In a welding wire feeder, a 6200 ball bearing (10 × 30 × 9) serves as the pressure roller, and this pin holds it on a swinging arm. The wire's plane is the datum, and the bearing is centred on it. The arm is an aluminium plate whose near face lies 9 mm to the front; it is 12 mm thick, with a reamed 8 mm hole. To the rear, the feeder's back plate begins 8 mm from the datum and must not be touched. The roller presses on the wire with 190 N. The bearing's inner ring must stay put sideways, and the bearing should be replaceable once the pin is out of the arm. One per feeder, 1,500 a year.

The pin is a cantilever with a light load: 190 N × 9 mm = 1.7 N m at the arm's face. On 8 mm that is 34 MPa, so free-cutting steel is strong enough, and the part comes off a lathe complete.

From the rear, a head 14 mm across and 2.5 mm thick stops the inner ring. It ends 7 mm from the wire's plane, so 1 mm stays free to the back plate. Then comes a 9 mm seat, 10.004 mm across, a light press fit for the bearing. A groove 8 mm in diameter and 1.1 mm wide takes a standard E-clip on the other side of the ring, so the bearing can be drawn off and changed.

A plain 10 mm collar fills the 3.4 mm from the groove to the arm and sets the roller's distance. The last 12 mm are 8.04 mm across and press into the arm over its full thickness.

The part in OpenSCAD (millimetres):

```openscad
// Roller pin. Its z runs from the wire's plane to the front, toward the arm; only ARM_SIDE is counted to the rear.

$fn = 96;

PLAY = 0.04;  // of a pilot in its bore
GRIP = 0.02;  // of a pressed shaft
SMALL_FIT = 0.004;  // of a ball bearing on its k5 shaft or in its M6 bore, up to 10 mm of bore
LEAD = 0.5;  // lead-in chamfer

// A turned profile is given as (diameter, z).
module turned(profile) {
    rotate_extrude()
        polygon([for (p = profile) [p[0] / 2, p[1]]]);
}

// DIN 6799, 8 in a 10 mm shaft
function clip_groove(z) = [[8, z], [8, z + 1.1], [10 - PLAY, z + 1.1]];

ARM_SIDE = -9;
ARM_THICK = 12;
ROLLER_PIN = [
    [0, -7],
    [14 - 2 * LEAD, -7],
    [14, -7 + LEAD],
    [14, -4.5],
    [10 + SMALL_FIT, -4.5],
    [10 + SMALL_FIT, 4.5],
    each clip_groove(4.5),
    [10 - PLAY, -ARM_SIDE],
    [8 + 2 * GRIP, -ARM_SIDE],
    [8 + 2 * GRIP, ARM_THICK - ARM_SIDE - LEAD],
    [8 + 2 * GRIP - 2 * LEAD, ARM_THICK - ARM_SIDE],
    [0, ARM_THICK - ARM_SIDE]
];

turned(ROLLER_PIN);
```
